This plate joins a turning hub to the adjustable plate that a test head is bolted to. Two per machine, 40 a year.

Datum: the hub's axis. The hub is 88 mm across, with six M6 threads on a 76 mm circle. It holds a bearing of 62 mm outside diameter that your plate must keep in. The axle's end screw, on a 37 mm washer, sticks out 10.5 mm from the hub's face.

On the other side, the head's plate lies flat against yours. It must shift 8 mm in any direction and then be clamped, with the clamping screws turned from the hub's side, where a fixed cover leaves 11 mm. Blocks with jack screws stand on the head's plate, 114 mm from the axis on all four sides, and push on your edges.

A 12 mm stop peg is pressed in, 56 mm from the axis. One plate also takes two M4 screws, 8 mm long, in its top edge, 66 mm to either side of the axis. Each plate carries 1.2 kN, and one also 150 N m.

It is a flat plate with holes, so I laser-cut it from aluminium and drill the fits in a jig, with a reamer last for the peg, as a drill alone cuts too wide for a press fit. At 12 mm it is thicker than the axle's end screw is tall, and the screw stays inside a 44 mm eye. That eye clears the 37 mm washer and still covers the edge of the 62 mm bearing.

The face toward the head must be smooth for sliding, so the six hub screws are countersunk there.

Four M6 screws clamp the head's plate through 22 mm holes, which give the 8 mm of shift all round. They stand 116 × 152 mm apart, about 96 mm from the axis. With 6 kN in each and a friction of 0.15, they hold 3.6 kN, or 340 N m. One plate bears its weight and its torque at once: the worst screw there takes 0.30 kN of the one and 0.39 kN of the other, 0.69 kN in all. It can hold 0.9 kN, so the clamp holds with 1.3 to spare. Thick washers bridge the holes.

The outline is 165 × 200 mm. After a full shift, the nearest jack block is still 6 mm from the edge. The peg's hole is 0.03 mm under size for a press fit, and the top edge has two M4 threads.

The model, in CadQuery:

```python
"""Hub plate."""

import cadquery as cq

CLEARANCE = {3: 3.4, 4: 4.5, 5: 5.5, 6: 6.6, 8: 9, 10: 11, 12: 13.5, 20: 22}
COUNTERSINK = 2.24  # ISO 10642 head, in diameters
PRESS = 0.03
HUB_CIRCLE = 76
HUB_PLATE, HUB_PLATE_T, HUB_PLATE_EYE, HUB_STUD_X = (165, 200), 12, 44, 66
PEG = (12, 22)
PEG_R = 56
HEAD_CLAMPS = (116, 152)
HEAD_TRAVEL = 8

TOP = cq.Workplane("XY", origin=(0, 0, HUB_PLATE_T))
UNDERSIDE = cq.Workplane(cq.Plane(origin=(0, 0, 0), xDir=(1, 0, 0), normal=(0, 0, -1)))
FAR_EDGE = cq.Workplane("XZ", origin=(0, HUB_PLATE[1] / 2, HUB_PLATE_T / 2))

plate = (
    cq.Workplane("XY")
    .box(*HUB_PLATE, HUB_PLATE_T, centered=(True, True, False))
    .edges("|Z")
    .fillet(6)
    .copyWorkplane(TOP)
    .hole(HUB_PLATE_EYE)
    # hub screws, countersunk from below; angles run the other way seen from there
    .copyWorkplane(UNDERSIDE)
    .polarArray(HUB_CIRCLE / 2, -15, 360, 6)
    .cskHole(CLEARANCE[6], COUNTERSINK * 6, 90)
    # head clamps
    .copyWorkplane(TOP)
    .rarray(*HEAD_CLAMPS, 2, 2)
    .hole(6 + 2 * HEAD_TRAVEL)
    # peg
    .copyWorkplane(TOP)
    .pushPoints([(-PEG_R, 0)])
    .hole(PEG[0] - PRESS)
    # hub studs
    .copyWorkplane(FAR_EDGE)
    .pushPoints([(-HUB_STUD_X, 0), (HUB_STUD_X, 0)])
    .circle(4 / 2)
    .cutBlind(10)
)

result = plate
```
